Design the sleeve on which a welding transformer's primary is wound. It parts the winding, at up to 242 V, from the earthed core.

It slides endwise over a core leg of 50 x 90 mm with square corners. The window in the core is 75 mm long, and 25 mm wide beside the leg.

The primary is 160 turns of 1.9 mm enamelled wire, 65 mm long and 11 mm thick, wound straight onto the sleeve. Over it come a 1 mm barrier, 1 mm of play and an 8 mm secondary. The secondary is made separately and pushed on from one end, so that end must be free. About 1.5 mm should stay open between coil and outer leg.

The whole coil is varnished afterwards. A thermostat on the core's clamping strap cuts out at 85 °C, and the winding itself may be hotter. One goes into each machine, 300 a year.

A rectangular tube of glass cloth, wound on a mandrel and later bonded by the coil's varnish, insulates the wire and stands its heat. At 300 a year a mandrel is enough, where a moulded bobbin would need a tool.

The opening is 52 x 91 mm with 1 mm corner radii. The 1 mm of play at each side lets the leg's square corners pass those radii.

The wall is 1.5 mm. The other layers and their play take 11 + 1 + 1 + 8 = 21 mm of the 25 mm window, and the sleeve's own play takes 1 mm. That leaves 3 mm, half for the wall and half for the gap to the outer leg.

At 74 mm the tube nearly fills the window and stands 4.5 mm past each end of the primary. Even pushed against one end of the window, it keeps the winding 4.5 mm from the iron there. There are no end flanges: at the full depth of the coil they would stop the secondary from going on.

The model, in CadQuery:

```python
"""Coil former."""

import cadquery as cq

TONGUE = 50
STACK = 90
FORMER_T = 1.5
FORMER_L = 74
FORMER_R = 1
FORMER_PLAY = 1
under = 0
build = FORMER_T
length = FORMER_L
packing = 0
play = 0


def rounded_block(out):
    return (
        cq.Workplane("XY", origin=(0, -packing / 2, 0))
        .box(
            TONGUE + 2 * (FORMER_R + play + out),
            STACK + FORMER_PLAY + packing + 2 * out,
            length,
        )
        .edges("|Z")
        .fillet(FORMER_R + out)
    )


layer = rounded_block(under + build).cut(rounded_block(under))

result = layer
```
